A fork carriage has two upright plates that join its two crossbars to the rollers running in the mast, and 80 are needed a year. From the bars' rear faces and the lower bar's underside, the lower bar is 130 mm high and the upper one, 35 mm thick, spans 337 to 407 mm; two weld-in roller stubs with 45 mm spigots belong about 140 mm toward the mast, at 59 and 384 mm, and the 88.4 mm rollers run in a 90 mm track, where the load presses the upper one toward the bars and the lower one away from them. Each roller takes 10.5 kN fore and aft, and the forks hang 5.4 kN per plate on the upper bar; fork hooks reach down to 395 mm behind that bar's front lip, cable plugs pass beneath it up to 311.5 mm, and a mast tie stands 185 mm from the bars.

Each plate turns the forks' overhang into two roller forces. It is 20 mm S355, 180 mm deep from the bars to 5 mm short of the mast tie. Even if the whole couple, 10.5 kN × 325 mm, bent that section, it would see 32 MPa.

The forks' weight should not hang on welds alone. A ledge 27 mm long and 20 mm deep reaches under the upper bar; 5.4 kN at its middle gives 55 MPa at the root. The 8 mm radius there is on the underside, in compression; the upper corner, in tension, stays sharp so that the bar seats, and the welds to the bar share its load. The ledge ends 5.5 mm above the passing plugs. Near the bar the top edge steps down to 388 mm, 7 mm under the hooks.

The track leaves 1.6 mm of play, so the two 45 mm seats are offset by 0.8 mm each way and the carriage stands upright under load.

The outline is laser cut. Four 9 mm holes clamp the plate while the seats are bored, and mandrels keep the pair in line during welding.

CAD program (CadQuery, mm):

```python
"""Roller plate, sketched in the truck's stations: the bars' rear faces lie on x = 1395, the lower bar's underside on y = 96, and the thickness runs along z."""

import cadquery as cq

MAST_Y = 1255
CHANNEL = dict(w=120, h=50, wall=15)
BAR_Y = 1395
FORK_Z = 20
BAR_BOTTOM = FORK_Z + 76
OVER_BARS = 407
LIP_H = 13
BAR_TOP = BAR_BOTTOM + OVER_BARS
UPPER_BAR_H = 70
ROLLER_PLATE_T = 20
ROLLER_Z = (155, 480)
ROLLER_PLATE_LEDGE, LEDGE_R = (27, 20), 8  # the upper bar sits on it, and the forks' plugs pass under it
ROLLER = dict(outside=88.4, width=30, stub=45, stub_length=13, height=44, insert=40, insert_length=26)  # size 4.058
ROLLER_PLAY = CHANNEL["w"] - 2 * CHANNEL["wall"] - ROLLER["outside"]
ROLLER_SEATS = [(MAST_Y + s * ROLLER_PLAY / 2, z) for s, z in zip((-1, 1), ROLLER_Z)]  # the load leans the upper rollers toward the bars and the lower ones away from them
ROLLER_PLATE_HOLES = [(y, z) for y in (MAST_Y - 15, BAR_Y - 45) for z in (230, 405)]  # hold the plate on the mill
CLEAR = {3: 3.4, 4: 4.5, 5: 5.5, 6: 6.6, 8: 9, 10: 11, 12: 13.5, 16: 17.5}

low, high, front = ROLLER_Z[0] - 40, ROLLER_Z[1] + 40, MAST_Y - 40
seat, (reach, depth) = BAR_TOP - UPPER_BAR_H, ROLLER_PLATE_LEDGE
outline = [
    (front, low),
    (BAR_Y, low),
    (BAR_Y, seat - depth),
    (BAR_Y + reach, seat - depth),
    (BAR_Y + reach, seat),
    (BAR_Y, seat),
    (BAR_Y, BAR_TOP - LIP_H - 6),
    (BAR_Y - 20, BAR_TOP - LIP_H - 6),
    (BAR_Y - 60, high),
    (front, high),
]
plate = (
    cq.Workplane("XY")
    .polyline(outline)
    .close()
    .extrude(ROLLER_PLATE_T)
    .edges("|Z and <X")
    .fillet(35)
    .edges(cq.selectors.NearestToPointSelector((BAR_Y, seat - depth, ROLLER_PLATE_T / 2)))
    .fillet(LEDGE_R)
    .faces(">Z")
    .workplane(origin=(0, 0, 0))
    .pushPoints(ROLLER_SEATS)
    .hole(ROLLER["stub"])
    .faces(">Z")
    .workplane(origin=(0, 0, 0))
    .pushPoints(ROLLER_PLATE_HOLES)
    .hole(CLEAR[8])
)

result = plate
```
